The front of a plush panda's head, 100,000 a year. It gives the toy its expression, and the eyes and nose hang on it. Datum: the centre of the nose's stem.
- Eye stems: 28.5 mm to each side, 25 mm behind and 13.5 mm above, looking 24° outward and 9° down. Each eye sits on a separate dark patch, about 36 × 52 mm, that must lie flat.
- All three stems are 5.5 mm thick, with 16 mm washers behind the cloth. Each may be pulled with 90 N. The nose also has a 1.6 mm spike, 6.4 mm to one side, against turning.
- Tongue: 20 mm wide and 3 mm thick, sliding out 24 mm below the nose.
- Sewn to the back of the head 59.5 mm behind the nose, and to the throat 35 mm below it.
- Lies on bonded wadding over a hard skull; the crown is 86 mm above the nose.
- Glued to the hard jaw, in which the tongue slides. The ears are sewn on across the seam with the back of the head.

The face is sewn from two pieces of plush, the muzzle and the rest. No seam comes under a washer, so all three pull on unbroken cloth. A 90 N pull spreads over a washer's 50 mm rim, under 2 N per millimetre; from the nose it goes on through about 140 mm of seam, under 1 N per millimetre.

Both blanks are cut on a steel-rule die with their holes. A single blank couldn't be stretched to shape: over the muzzle the cloth runs about 80 mm from side to side, where the muzzle's foot is 54 mm wide, so it would have to give by half, and plush gives perhaps a quarter. The muzzle is therefore a piece of its own, with a dart of about 18 mm at each corner, sewn in round its foot with the mouth left open in the seam. The rest has four darts of about 17.5 mm, 70 mm in all, along the seam over the crown, where they start under the ears. The muzzle's seam passes about 1.5 mm outside the eyes' washers, under the edges of the patches; its allowances are turned toward the nose, clear of the washers. The program draws the face as sewn, with the muzzle's seam and each closed dart as a slit of 0.3 mm; six stitches, standing for the whole row, cross the seam and join the two pieces into one solid. The darts' widths belong to the flat blanks. The stem holes are 5.7 mm, just over the stems, so that little of the cloth's hold is lost. The nose gets a second, 1.7 mm hole for its spike.

The muzzle stands forward as a blunt box about 54 mm wide, blended into the cheeks, with a small chin below. At each eye the face is flattened into a shallow socket square to the stem, so the patch lies flat and the eye looks the right way. The mouth is a slot of 24 × 5 mm, which leaves the tongue 2 mm at each side and 1 mm above and below.

CAD program (build123d, mm):

```python
"""Face panel, where it lies in the cub: z is up, the face looks toward -y and its left side is +x.
The centre of the nose's stem, the brief's datum, is at (0, -143.5, 156)."""

import functools
import math
from bisect import bisect
from itertools import accumulate
from build123d import *

CLOTH = 1                                   # backing and pile of 500 g/m2 plush as one sheet
HEAD_SEAM, HEAD_CUT = -84, 121              # the seam over the crown; the throat
HEAD_ROWS = [(z, -w, w, front, back, (2, 2.35), HEAD_SEAM) for z, w, front, back in (
    (119, 36, -107, -42), (125, 46, -113, -37), (137, 56, -117, -33), (155, 63, -122, -31), (242, 66, -127, -31))]
HEAD_END = dict(end=(61, "dome"))
NOSE_Y, NOSE_Z = -143.5, 156
MUZZLE_ROWS = [(-146, -27, 27, 134, 173, 2.2, NOSE_Z), (-100, -28, 28, 133, 174, 2.2, NOSE_Z)]
MUZZLE_END, MUZZLE_BLEND = dict(start=(25, "dome")), 5
CHIN_ROWS = [(-128.5, -19, 19, 122.3, 150, (2.4, 3.3), 136), (-90, -21, 21, 122.3, 150, (2.4, 3.3), 136)]
CHIN_END = dict(start=(14, "dome"))
MOUTH_Z, MOUTH_W, MOUTH_H, MOUTH_DEPTH = 132, 24, 5, 20
EYE_AT, EYE_YAW, EYE_PITCH = (28.5, -118.5, 169.5), 24, 9       # the left eye's socket, and how it looks out and down
PATCH = [(-12, 7), (-7, 15), (2, 18), (12, 14), (20, 4), (24, -10), (22, -23), (14, -33), (5, -34), (1, -28), (0, -18), (-5, -10), (-11, -3)]
STEM_D = 5.5
NOSE_SPIKE = (6.4, 0)
SNOUT_Y = -119
SEAM = 0.3                                  # a sewn seam or closed dart, drawn as a slit
# The seam round the muzzle's foot, from the nose's stem: down the left side through the mouth, and up the right
MUZZLE_SEAM = [(0, 20), (9, 19.3), (15.5, 17.3), (19.2, 12.6), (21, 7.7), (25.7, 2.6), (28.7, -4), (28.5, -9.5), (24.4, -15.7), (17.5, -21.1), (10, -23.6), (0, -24)]
MUZZLE_SEAM += [(-x, y) for x, y in MUZZLE_SEAM[-2:0:-1]]
# Darts, as (angles from upright on each side, distance of their points from the centre, centre)
MUZZLE_DARTS = ((35, 120), 12, (0, NOSE_Y, NOSE_Z))         # each takes 18 out of the flat blank
CROWN_DARTS = ((36, 60), 40, (0, HEAD_SEAM, 176))           # each takes 17.5; the ears cover their wide ends
STITCHES = ((15, 90, 140), *MUZZLE_DARTS[1:])               # across the muzzle's seam, clear of its darts and the mouth
ALONG_Y = Plane(origin=(0, 0, 0), x_dir=(0, 1, 0), z_dir=(0, 0, 1))
UP_HEAD = Plane(origin=(0, 0, 0), x_dir=(0, 0, 1), z_dir=(0, 1, 0))
FAR, CUT = 400, Mode.SUBTRACT


def cross_section(x, y0, y1, z0, z1, n, mid):
    """The outline across X at x: y0 to y1 wide at height mid, z0 to z1 high. n, (above, below): 2 an ellipse, 3 full."""
    y, half, edges = (y0 + y1) / 2, (y1 - y0) / 2, []
    for high, power in zip((z1 - mid, z0 - mid), n):
        turns = [k * math.pi / 400 for k in range(401)]
        rise = [abs(math.sin(t)) ** (2 / power) if 0 < k < 400 else 0 for k, t in enumerate(turns)]
        fine = [Vector(x, y + half * math.copysign(abs(math.cos(t)) ** (2 / power), math.cos(t)), mid + high * r) for t, r in zip(turns, rise)]
        run = [0, *accumulate((b - a).length for a, b in zip(fine, fine[1:]))]
        spots = [(bisect(run, s := run[-1] * k / 12) - 1, s) for k in range(1, 12)]
        points = [fine[0], *(fine[i] + (fine[i + 1] - fine[i]) * ((s - run[i]) / (run[i + 1] - run[i])) for i, s in spots), fine[-1]]
        ways = [Vector(0, 0, way * high).normalized() * (run[-1] / 12) for way in (1, -1)]
        edges.append(Edge.make_spline(points, ways, parameters=list(range(13)), scale=False))
    return Wire(edges)


def rounded(row, depth, how):
    """Rows that close an end over depth: as a "dome", or "flat" with an edge of that radius."""
    x, y0, y1, z0, z1, n, mid = row
    y, out = (y0 + y1) / 2, []
    for f in (0.12, 0.2, 0.3, 0.4, 0.5, 0.6, 0.7, 0.8, 0.87, 0.93, 0.97, 0.99, 1):
        size, edge = (f, 0) if how == "dome" else (1, abs(depth) * (1 - f))
        out.append((x + depth * (1 - math.sqrt(1 - f * f)), y + (y0 - y) * size + edge, y + (y1 - y) * size - edge,
                    mid + (z0 - mid) * size + edge, mid + (z1 - mid) * size - edge, n, mid))
    return out


def even(rows, count=40):
    """Rows at even steps, on curves that pass through the given ones and never overshoot them."""
    flat = [(*r[:5], *(r[5] if isinstance(r[5], tuple) else (r[5], r[5])), r[6]) for r in rows]
    steps = [math.hypot(b[0] - a[0], max(abs(v - u) for u, v in zip(a[1:5], b[1:5]))) for a, b in zip(flat, flat[1:])]
    rates = [[(v - u) / h for u, v in zip(a, b)] for a, b, h in zip(flat, flat[1:], steps)]
    slopes = [rates[0], *([2 * p * q / (p + q) if p * q > 0 else 0 for p, q in zip(a, b)] for a, b in zip(rates, rates[1:])), rates[-1]]
    out = []
    for i in range(count):
        s, k = i * sum(steps) / (count - 1), 0
        while k < len(steps) - 1 and s > steps[k]:
            s, k = s - steps[k], k + 1
        t, h = s / steps[k], steps[k]
        r = [(1 + 2 * t) * (1 - t) ** 2 * a + t * (1 - t) ** 2 * h * p + t * t * (3 - 2 * t) * b + t * t * (t - 1) * h * q
             for a, b, p, q in zip(flat[k], flat[k + 1], slopes[k], slopes[k + 1])]
        out.append((*r[:5], (r[5], r[6]), r[7]))
    return out


def body(rows, wall=0, start=None, end=None, at=Plane.XY):
    """A smooth solid along the X of at, through rows (x, y0, y1, z0, z1, n, mid); with wall, the room inside it.
    start, end: (depth, "dome" or "flat") closes that end; None cuts it square."""
    if wall:
        near = [(rows[max(k - 1, 0)], rows[min(k + 1, len(rows) - 1)]) for k in range(len(rows))]
        rows = [(r[0], *(r[i] + wall * math.hypot(1, (b[i] - a[i]) / (b[0] - a[0])) * (1 if i % 2 else -1) for i in range(1, 5)), *r[5:])
                for r, (a, b) in zip(rows, near)]
    for way, how in ((1, start), (-1, end)):
        if how:
            first, *rest = rows[::way]
            rows = (rounded((first[0] + way * wall, *first[1:]), way * (how[0] - wall), how[1]) + rest)[::way]
    return Solid.make_loft([at * cross_section(*r) for r in even(rows)])


def zone(x=(-FAR, FAR), y=(-FAR, FAR), z=(-FAR, FAR)):
    """The block between these limits."""
    return Solid.make_box(x[1] - x[0], y[1] - y[0], z[1] - z[0], Plane((x[0], y[0], z[0])))


def rod(d, start, way, length):
    return Solid.make_cylinder(d / 2, length, Plane(start, z_dir=way))


def spline_outline(points, grow=0):
    """A closed smooth outline through points listed clockwise, moved outward by grow."""
    ring = [Vector(*p) for p in points]
    out = [(ring[(k + 1) % len(ring)] - ring[k - 1]).normalized().rotate(Axis.Z, 90) for k in range(len(ring))]
    steps = [0, *accumulate((b - a).length for a, b in zip(ring, ring[1:] + ring[:1]))]
    return Wire([Edge.make_spline([p + n * grow for p, n in zip(ring, out)], periodic=True, parameters=steps)])


def eye_plane(side):
    yaw, pitch = math.radians(EYE_YAW * side), math.radians(EYE_PITCH)
    look = (math.sin(yaw) * math.cos(pitch), -math.cos(yaw) * math.cos(pitch), -math.sin(pitch))
    return Plane((EYE_AT[0] * side, *EYE_AT[1:]), x_dir=(math.cos(yaw), math.sin(yaw), 0), z_dir=look)


NOSE_PLANE = Plane((0, NOSE_Y, NOSE_Z), x_dir=(1, 0, 0), z_dir=(0, -1, 0))
STEM_PLANES = [eye_plane(1), eye_plane(-1), NOSE_PLANE]
STEM_HOLES = [(STEM_D + 0.2, tuple(p.offset(3).origin), tuple(-p.z_dir), 8) for p in STEM_PLANES]
STEM_HOLES += [(1.7, tuple(NOSE_PLANE.from_local_coords((*NOSE_SPIKE, 1))), (0, 1, 0), 5)]
MOUTH_SLOTS = [((MOUTH_W, MOUTH_H, MOUTH_H / 2 - 0.1), (0, SNOUT_Y - MOUTH_DEPTH, MOUTH_Z), (0, 1, 0), MOUTH_DEPTH)]


def panel(skin, holes=(), slots=(), **limits):
    """The part of a skin between its seams, with its holes and slots."""
    with BuildPart() as cloth:
        add(skin)
        add(zone(**limits), mode=Mode.INTERSECT)
        for hole in holes:
            add(rod(*hole), mode=CUT)
        for size, start, way, depth in slots:
            with BuildSketch(Plane(start, x_dir=(1, 0, 0), z_dir=way)):
                RectangleRounded(*size)
            extrude(amount=depth, mode=CUT)
    return cloth.part


@functools.cache
def head_form(wall=0):
    skull = body(HEAD_ROWS, wall, at=UP_HEAD, **HEAD_END)
    muzzle = body(MUZZLE_ROWS, wall, at=ALONG_Y, **MUZZLE_END).split(NOSE_PLANE.offset(-wall), Keep.BOTTOM)
    chin = body(CHIN_ROWS, wall, at=ALONG_Y, **CHIN_END)
    socket = eye_plane(1).offset(-wall).location * Solid.make_loft([Pos(0, 0, z) * spline_outline(PATCH, z / 3 + 0.7 * wall + 0.1) for z in (0, 20)], ruled=True)
    face = skull.fuse(muzzle).solid()
    face = face.fillet(MUZZLE_BLEND + wall, new_edges(skull, muzzle, combined=face))
    return face.fuse(chin).cut(socket).cut(socket.mirror(Plane.YZ))


@functools.cache
def head_skin():
    return head_form().cut(head_form(CLOTH))


def darts(angles, start, centre):
    """Narrow blocks that run outward round a centre: the slits of darts, or the stitches across a seam."""
    return [Pos(*centre) * Rot(0, side * a, 0) * zone(x=(-SEAM / 2, SEAM / 2), z=(start, FAR)) for a in angles for side in (1, -1)]


def muzzle_block(grow=0):
    """The room within the seam round the muzzle's foot."""
    return NOSE_PLANE.offset(5).location * Solid.extrude(Face(spline_outline(MUZZLE_SEAM, grow)), Vector(0, 0, -45))


def muzzle_darts():
    """They end in the muzzle's seam."""
    with BuildPart() as slits:
        add(darts(*MUZZLE_DARTS))
        add(muzzle_block(), mode=Mode.INTERSECT)
    return slits.part


# Two pieces of plush, the muzzle and the rest of the face round it, held together by the stitches
with BuildPart() as face_panel:
    add(panel(head_skin(), STEM_HOLES, MOUTH_SLOTS, y=(-FAR, HEAD_SEAM), z=(HEAD_CUT, FAR)))
    add(darts(*CROWN_DARTS), mode=CUT)
    add(muzzle_darts(), mode=CUT)
    add(muzzle_block(SEAM / 2).cut(muzzle_block(-SEAM / 2), *darts(*STITCHES)), mode=CUT)

result = face_panel.part
```
